- Keeps one propeller of a toy quadcopter off walls. A parent must be able to replace it.
- Datum: rotor axis at floor level, x outboard, at 45° to the aircraft's sides.
- Mount on the pod: seat z 33.6; boss 7.6 across up to z 36.6; key 3.7 wide on its inboard side up to z 35.6; 1.3 pilot hole at x 5.8, down to z 29.1.
- Propeller: 122 across; blade undersides at z 43.4 near radius 20 and about z 49 at the tip. Hub 5.3 across from z 37.1.
- Reach: at most 69 mm from the axis, measured square to the aircraft's sides.
- Worst hit: 110 g at 1 m/s, 0.055 J, on this guard alone.
- Every gram costs flight time.
- 400,000 a year.

Walls come from outboard, so an arc of 143° does the work of a ring at less than half the band's weight. The band runs at radius 66.3 mm, and its inner face clears the blade tips by at least 3.3 mm. It dips 4.3° outboard, away from the blades.

Three spokes, 4 mm wide and 6 mm deep, run level from z 34 to z 40, and the band stands on posts at their ends. Spokes that taper from about 3 to 2.3 mm wide would miss the worst hit. A 5 N push straight onto the middle one would give about 28 MPa, near the yield of polypropylene. By then it would have stored about 0.013 J, a quarter of that hit, and bowed up toward the blades. Such a guard would keep a bend and let the wall reach the blades.

My sum for the middle spoke takes 1400 MPa for the stiffness of polypropylene, 57 mm of free length and a push 5.6 mm above the spoke's middle. The section has 4 × 6³ / 12 = 72 mm⁴, so EI is 100,800 N mm². At 40 N the bow raises the moment at the root by 1 / cos(57 × √(40 / 100,800)) = 2.37, to 40 × 5.6 × 2.37 = 531 N mm. That gives 531 / 24 + 40 / 24 = 24 MPa. The moment fades toward the end, which counts as 38 mm at full moment: 531² / (2 × 100,800) × 38 = 53 N mm, and 1 more in compression, make about 0.055 J. So the spoke stops the worst hit below yield, within about 2.5 mm. Its end lifts about 8 mm, which leaves about 2 mm under the blades and 1 mm beside their tips, and the screw holds about 50 N.

The spokes' ends slope back below the band, so that the wall meets the band alone. The band stands high, because the aircraft leans toward the wall it flies at, and is 4 mm wide, thickened inward to keep its reach. The collar is as tall as the spokes. Its wall is about 3.5 mm thick, thickened inward so that the pod's propeller mark stays in sight, with 2.5 mm outside the screw's head. The guard weighs about 6.5 g. That is about 4.5 g more than with the thin spokes, 18 g on the aircraft. A sample must take the hit on a spoke and between two before the mould is cut. I choose polypropylene because it bends where a stiffer plastic would crack.

The collar fits the boss with 0.125 mm to spare all round and is split inboard for the key, so it can't be fitted turned. One 1.7 mm screw clamps its 2.1 mm floor, with the head sunk in the collar, clear of the propeller.

The model, in CadQuery:

```python
"""Guard."""

import math
import cadquery as cq

DRAFT = 0.7  # degrees, on ribs and bosses
PLAY = 0.25  # between mouldings that only drop into each other
PLINTH_TOP = 33.6
GUARD_R, GUARD_Z, GUARD_BAND, GUARD_SPREAD, GUARD_DIP = 66.3, 47.8, (4, 3), 70, 4.3
COLLAR_Z = 35.6  # the band leans about this height
SPOKE_SIZE, SPOKE_Z = (4, 6), 37  # width and depth, which take the worst hit below yield, and the height of the middle
SPOKE_FROM, SPOKE_END, SPOKE_SLOPE = 7, 68, 16  # the ends slope back below the band, so that the wall meets the band alone
GUARD_LEAN = (
    cq.Location((0, 0, COLLAR_Z)) * cq.Location((0, 0, 0), (0, 1, 0), GUARD_DIP) * cq.Location((0, 0, -COLLAR_Z))
)  # the band dips outboard
COLLAR_R, COLLAR_INSIDE_R, COLLAR_TOP = 8.6, 5, SPOKE_Z + SPOKE_SIZE[1] / 2
BOSS_R = 3.8
KEY_WIDTH = 3.8
GUARD_SCREW_AT, COLLAR_FLOOR = 5.8, 35.7  # one screw, outboard in the collar
CLEAR = 2.1
HEAD_CLEAR = 3.5


def turned(profile):
    """A solid of revolution from its half section."""
    points = [(0, profile[0][1]), *profile, (0, profile[-1][1])]
    return cq.Workplane("XZ").polyline(points).close().revolve(360, (0, 0), (0, 1))


def post(d, z0, z1, at=(0, 0)):
    """A round boss or core pin, d across at z0, that widens by the draft toward z1."""
    wide = d + 2 * abs(z1 - z0) * math.tan(math.radians(DRAFT))
    low, high = (d, wide) if z0 < z1 else (wide, d)
    return cq.Solid.makeCone(low / 2, high / 2, abs(z1 - z0), cq.Vector(*at, min(z0, z1)))


def pin(d, z0, z1, at=(0, 0)):
    """A short round feature without draft."""
    return cq.Solid.makeCylinder(d / 2, abs(z1 - z0), cq.Vector(*at, min(z0, z1)))


def rib(length, width, z0, z1, at=(0, 0)):
    """A block, length by width at z0, that widens by the draft toward z1."""
    more = 2 * abs(z1 - z0) * math.tan(math.radians(DRAFT))
    return (
        cq.Workplane("XY", origin=(*at, z0))
        .rect(length, width)
        .workplane(offset=z1 - z0)
        .rect(length + more, width + more)
        .loft(ruled=True)
    )


def bar_section(side, at, radius):
    """A section from its right side, with its top and bottom corners rounded."""
    corners = [*side, *[(-x, -y) for x, y in side], side[0]]
    points = [(at[0] + x, at[1] + y) for x, y in corners]
    return cq.Sketch().polygon(points).vertices(">Y or <Y").fillet(radius)


def band():
    """The band, before it is leant."""
    sweep_angle, half_width, half_height = 2 * GUARD_SPREAD + 3, GUARD_BAND[0] / 2, GUARD_BAND[1] / 2
    side = [(half_width - 0.2, -half_height), (half_width, 0), (half_width - 0.2, half_height)]
    return (
        cq.Workplane("XZ")
        .placeSketch(bar_section(side, (GUARD_R, GUARD_Z), 0.6))
        .revolve(sweep_angle, (0, 0), (0, 1))
        .rotate((0, 0, 0), (0, 0, 1), -sweep_angle / 2)
        .faces("<X")
        .edges()
        .fillet(0.4)
    )


def spoke(angle):
    """A level spoke, with a post on its end that reaches up into the band."""
    half_width, half_height = SPOKE_SIZE[0] / 2, SPOKE_SIZE[1] / 2
    top = GUARD_LEAN * cq.Location((0, 0, 0), (0, 0, 1), angle) * cq.Location((GUARD_R, 0, GUARD_Z - 0.5))
    post_top = top.toTuple()[0][2]
    side = [(half_width, -half_height), (half_width + 0.05, 0), (half_width, half_height)]
    beyond_end = (
        cq.Workplane("XY")
        .box(20, 20, 20, centered=(True, True, False))
        .rotate((0, 0, 0), (0, 1, 0), 90 + SPOKE_SLOPE)
        .translate((SPOKE_END, 0, COLLAR_TOP))
    )
    return (
        cq.Workplane("YZ")
        .workplane(offset=SPOKE_FROM)
        .placeSketch(bar_section(side, (0, SPOKE_Z), 0.4))
        .extrude(SPOKE_END + 1 - SPOKE_FROM)
        .union(rib(3.2, SPOKE_SIZE[0] - 0.3, post_top, SPOKE_Z, (SPOKE_END - 2, 0)))
        .cut(beyond_end)
        .rotate((0, 0, 0), (0, 0, 1), angle)
    )


bore, screw = BOSS_R + PLAY / 2, (GUARD_SCREW_AT, 0)
guard = turned([(COLLAR_R - 0.3, PLINTH_TOP), (COLLAR_R, SPOKE_Z), (COLLAR_R - 0.2, COLLAR_TOP)])
guard = guard.union(post(HEAD_CLEAR + 5, COLLAR_TOP, PLINTH_TOP, screw))  # leaves 2.5 of wall between the screw's head and the middle spoke
for angle in (-GUARD_SPREAD, 0, GUARD_SPREAD):
    guard = guard.union(spoke(angle))
guard = guard.union(band().val().moved(GUARD_LEAN))
guard = guard.cut(
    turned(
        [
            (bore + 0.25, PLINTH_TOP),
            (bore, PLINTH_TOP + 0.3),
            (bore, COLLAR_FLOOR),
            (COLLAR_INSIDE_R - 0.3, COLLAR_FLOOR),
            (COLLAR_INSIDE_R + 0.2, COLLAR_TOP + 2),
        ]
    )
)
guard = guard.cut(pin(CLEAR, PLINTH_TOP, COLLAR_FLOOR, screw)).cut(post(HEAD_CLEAR, COLLAR_FLOOR, COLLAR_TOP + 2, screw))
# the collar is split inboard, where it takes the key of the boss
guard = guard.cut(rib(COLLAR_R, KEY_WIDTH + 0.2, PLINTH_TOP, COLLAR_TOP + 2, (-COLLAR_R + 2, 0)))

result = guard
```
